A piston pump hangs in a round sauce tank, and this part brings the last of the sauce up to its inlet valve.

- The valve body above ends in a downward-facing ring, 16 mm outside and 14 mm inside, 69 mm above the tank's inner floor.
- The tank is 161 mm across inside, with a 14.5 mm radius round the floor.
- No more than 150 mL may be left when the pump starts to draw air.
- The mouth must not throttle thick ketchup, even if tank and pump heights vary by a millimetre or two.
- The joint at the top is permanent and leaves no crevice.
- Load: suction only.
- Salty, acidic food; washed daily at up to 60 °C.
- Needed: 3,000 a year.

The only real choice is how far to stop above the floor. Sauce enters through the ring-shaped gap under the mouth. At 3.5 mm that gap, π x 14 x 3.5, only equals the tube's own 154 mm². At 6 mm it is 264 mm², so heights can vary without choking the pump. About 104 mL then lies below the mouth, inside the 150 mL allowed.

That makes the tube 63 mm long. It is stock 304 tube, 16 mm outside with a 1 mm wall, the same section as the ring above, so the two butt weld flush inside and out. It is sawn square, tumbled to remove burrs, and passivated after welding. Suction asks nothing of the wall, so no other feature is needed.

The part in OpenSCAD (millimetres):

```openscad
// Dip tube. Z = 0 is its mouth, 6 mm above the tank's inner floor; the names in Z_ are heights above the counter.

$fn = 96;

HEIGHT = 255;
LID_T = 1.5;
TANK_H = 228;
CAP_H = 12.5;
CAP_TOP = 3;
PISTON_H = 40;
SPRING_FITTED = 86;
GUARD_T = 2;
INLET_H = 42;
DIP_D = 16;
DIP_WALL = 1;
DIP_GAP = 6;
Z_UNDER = HEIGHT - LID_T;
Z_PISTON = HEIGHT + CAP_H - CAP_TOP;
Z_SPRING = Z_PISTON - PISTON_H - SPRING_FITTED;
Z_INLET = Z_SPRING - GUARD_T;
Z_DIP = Z_UNDER - TANK_H + DIP_GAP;
DIP_L = Z_INLET - INLET_H - Z_DIP;

module dip_tube(d = DIP_D, wall = DIP_WALL, length = DIP_L) {
    linear_extrude(height = length)
        difference() {
            circle(d = d);
            circle(r = d / 2 - wall);
        }
}

dip_tube();
```
